- Moves the water in an aquarium filter: 3,000 rpm, starting in either direction, at least 5.5 kPa shut off.
- Datum: the pump chamber's roof, z up.
- Chamber: 24.6 mm across, floor at z −7, with a 14 mm inlet in the floor and a 13.3 mm hole in the roof.
- It rides loosely on the rotor's 5.2 mm stub. A springy barb, 6.2 mm across, holds it from below at z −10.0.
- Drive: a 40° tooth hangs from the rotor's flange, z 5.2 to 7.5, at radii 2.6 to 4.4 mm. The rotor must turn more than 120° before it takes the impeller along.
- The rotor can drop 0.1 mm and rise 0.6 mm.
- The owner pulls the whole rotor out by this part.
- Torque at most 19 mN·m; 60,000 a year.

Either direction of start rules out curved blades, so there are six straight ones. At 23 mm across, the tips run at 3.6 m/s, and ½ρu² gives 6.5 kPa. That leaves 0.8 mm to the chamber's wall.

The blades are 5.3 mm high, from z −6.3 to −1.0. With the rotor at its highest, and the impeller's 0.2 mm of play on it taken up, they still clear the roof by 0.2 mm.

PP takes up almost no water and moulds in a straight pull, parted at the top of the blades. These are 1.3 mm thick there and taper slightly.

The bore is 5.45 mm at the foot and widens upward, so the part turns freely on the stub and snaps over the barb. On top stands a 40° tooth, 2.3 mm high, which the rotor's tooth meets after 280°.

Below the blades the hub runs on, 8.2 mm across, down through the inlet. That is the finger grip for pulling the rotor out.

The model, in OpenSCAD:

```openscad
// Impeller.

$fn = 96;

DRAFT = 0.6;
FINE_DRAFT = 0.5;
IMPELLER_D = 23;
BLADES = 6;
BLADE_H = 5.3;
BLADE_TOP = 176.5;
HUB_D = 8.2;
HUB_TOP = 182.5;
STUB_D = 5.2;
DOG_ANGLE = 40;
DOG_H = 2.3;
SHAFT_Z = 162.7;
WASHER_T = 0.5;
END_FLOAT = [0.1, 0.6];
BUSH_GRIP = 3;
LOWER_THRUST = SHAFT_Z + BUSH_GRIP;
ROTOR_END = LOWER_THRUST + WASHER_T + END_FLOAT[0];
eps = 0.01;

// A round post or hole, d across at z0.
module post(d, z0, z1, angle = DRAFT) {
    r0 = d / 2;
    r1 = r0 - abs(z1 - z0) * tan(angle);
    rotate_extrude()
        polygon([[0, z0], [r0, z0], [r1, z1], [0, z1]]);
}

// One tooth of the starting clutch, standing on z.
module dog(z, angle) {
    rotate([0, 0, angle - DOG_ANGLE / 2])
        rotate_extrude(angle = DOG_ANGLE)
            translate([STUB_D / 2, z - eps])
                square([(HUB_D - STUB_D) / 2 + 0.3, DOG_H + eps]);
}

// One blade, hanging from z = 0 and thinner towards its lower edge.
module blade() {
    size = [IMPELLER_D / 2 - 3, 1.3];
    inset = 2 * BLADE_H * tan(DRAFT);
    translate([IMPELLER_D / 4 + 1.5, 0, 0])
        mirror([0, 0, 1])
            linear_extrude(height = BLADE_H,
                           scale = [1 - inset / size[0], 1 - inset / size[1]])
                square(size, center = true);
}

// The blades hang from z = 0, which here is 1 mm below the chamber's roof;
// below them the hub is a finger grip, by which the rotor is pulled out.
module impeller() {
    top = HUB_TOP - BLADE_TOP;
    foot = ROTOR_END + 1.3 - BLADE_TOP;
    difference() {
        union() {
            post(HUB_D, 0, foot);
            post(HUB_D + 0.8, 0, top);
            dog(top, DOG_ANGLE);
            for (i = [0 : BLADES - 1])
                rotate([0, 0, i * 360 / BLADES])
                    blade();
        }
        post(STUB_D + 0.25, foot - eps, top + DOG_H + eps, angle = -FINE_DRAFT);
    }
}

impeller();
```
